- The threaded filler opening in the base of a petrol lighter's tank.
- Datum: underside of the bottom plate, which is 0.6 mm thick with a 10.3 mm hole. The bush is put in from inside.
- Takes an M7 x 0.75 screw, 4.2 mm long including a 0.75 mm plain neck, with a head 9 mm across and 1.8 mm high.
- A 6 x 9 x 0.8 mm rubber washer under the head is squeezed to 0.65 mm and needs a flat seat.
- The head must not stand out below the datum.
- Room inside: 10.9 mm across, and 7.2 mm above datum to the end of another tube.
- Opened often, with a coin; petrol on the inner side.
- 200,000 a year.

The head and squeezed washer stack to 2.45 mm, so I cut a recess 2.7 mm deep: the head then lies 0.25 mm inside the base. At 9.3 mm across, the recess clears the head by 0.15 mm all round, and its flat floor is the washer's seat.

Above it are 3.6 mm of M7 x 0.75 thread, as deep as the screw reaches. That makes the bush 6.3 mm high, 0.9 mm short of the tube above.

The body is 10.7 mm across, inside the 10.9 mm available, and leaves 0.7 mm of wall round the recess, or 0.45 mm at the spigot. A 10.2 mm spigot, 0.6 mm long, fills the plate's hole flush with 0.05 mm for solder, and the shoulder rests on the plate. Recess, thread and outside are all round the same axis, so the piece is turned from C360 brass bar in one chucking.

CAD program (OpenSCAD, mm):

```openscad
// Filler bush.

$fn = 96;

PLATE_T = 0.6;
FUEL_M = 7;
BUSH_D = 10.7;
BUSH_SPIGOT_D = 10.2;
BUSH_H = 6.3;
RECESS_D = 9.3;
RECESS_H = 2.7;

eps = 0.01;

module bush() {
    difference() {
        union() {
            cylinder(d = BUSH_SPIGOT_D, h = PLATE_T + eps);
            translate([0, 0, PLATE_T])
                cylinder(d = BUSH_D, h = BUSH_H - PLATE_T);
        }
        translate([0, 0, -eps])
            cylinder(d = FUEL_M, h = BUSH_H + 2 * eps);
        translate([0, 0, -eps])
            cylinder(d = RECESS_D, h = RECESS_H + eps);
    }
}

bush();
```
